Under each bay of a laser cutting table a funnel leads slag and small offcuts into a bin. This part is one of the funnel's two walls toward the table's long sides. Heights are from the floor, widths from the table's centre line, lengths from the middle of the bay.

1. Lower edge: 340 mm long, 450 out, 106 high, above the bin.
2. Outer end: a frame tube with an upright inner face at 848 out, flat from 140 to 400 high.
3. The funnel's end plates rise at 48 degrees from the ends of the lower edge, and must meet this part without a gap.
4. Walls stand at 325 to each side. Cross tubes reach in to 278 between heights of 120 and 220.
5. Hot scrap must slide down; if the bin is full, up to 30 kg lies on the part.
6. 1500 are needed a year.

Scrap slides best on a steep face, so the tube decides the slope. At 33 degrees the plate reaches the tube at 361 high, and a 25 mm lip against it ends at 386, still on the flat. At 35 degrees the lip would run onto the tube's rounded corner.

The part is 3 mm S235, laser-cut with one bend for the lip, and welded in. Its lower portion widens from 340 to 646 mm, so that its slanting edges follow the end plates. At 220 high its underside is 275 to each side and clears the cross tubes by 3. Above the end plates it runs on at full width to the tube, 2 mm from the walls.

The slope is 475 mm long. Its lower edge rests on nothing, so the sum takes it as held at the tube alone, without the end plates' help. With 300 N spread over it, 300 x 475 / 2 over 646 x 3^2 / 6 = 969 mm3 gives 74 MPa, under a third of the 235 MPa at which S235 yields. The thickness also stands up to hot slag.

The model, in CadQuery:

```python
"""Hopper plate."""

import math
import cadquery as cq

LOWER_Y = (848, 998)
BAY = 656
BAY_WALL_T = 6
DUCT_T = 3
HOPPER_MOUTH, HOPPER_Z, HOPPER_SLOPES, HOPPER_LIP = (340, 900), 106, (48, 33), 25  # ends and sides
REAR = (1, 0, 0)

END_TILT, SIDE_TILT = (math.radians(slope) for slope in HOPPER_SLOPES)
HOPPER_END_RUN = ((BAY - BAY_WALL_T - HOPPER_MOUTH[0]) / 2 - DUCT_T * math.sin(END_TILT)) / math.cos(END_TILT)  # up the slope to the bay wall
VALLEY_RUN = HOPPER_END_RUN * math.sin(END_TILT) / math.sin(SIDE_TILT)  # up the side to where the end plate stops

mouth, top = HOPPER_MOUTH[0] / 2, HOPPER_MOUTH[0] / 2 + HOPPER_END_RUN * math.cos(END_TILT)
slope = cq.Plane((0, HOPPER_MOUTH[1] / 2, HOPPER_Z), REAR, (0, -math.sin(SIDE_TILT), math.cos(SIDE_TILT)))
_, y, z = slope.toWorldCoords((0, VALLEY_RUN, -DUCT_T)).toTuple()
knee = z + (LOWER_Y[0] - y) * math.tan(SIDE_TILT)
inner_y = LOWER_Y[0] - DUCT_T
inner_knee = knee + DUCT_T * (1 / math.cos(SIDE_TILT) - math.tan(SIDE_TILT))

# its lip lies against the lower tube
lip = (
    cq.Workplane("YZ")
    .polyline([
        (y, z),
        (LOWER_Y[0], knee),
        (LOWER_Y[0], knee + HOPPER_LIP),
        (inner_y, knee + HOPPER_LIP),
        (inner_y, inner_knee),
        (y - DUCT_T * math.sin(SIDE_TILT), z + DUCT_T * math.cos(SIDE_TILT)),
    ])
    .close()
    .extrude(top, both=True)
    .edges(cq.selectors.NearestToPointSelector((0, LOWER_Y[0], knee)))
    .fillet(2 * DUCT_T)
    .edges(cq.selectors.NearestToPointSelector((0, inner_y, inner_knee)))
    .fillet(DUCT_T)
)

plate = (
    cq.Workplane(slope)
    .polyline([(mouth, 0), (top, VALLEY_RUN), (-top, VALLEY_RUN), (-mouth, 0)])
    .close()
    .extrude(-DUCT_T)
    .union(lip)
)

result = plate
```
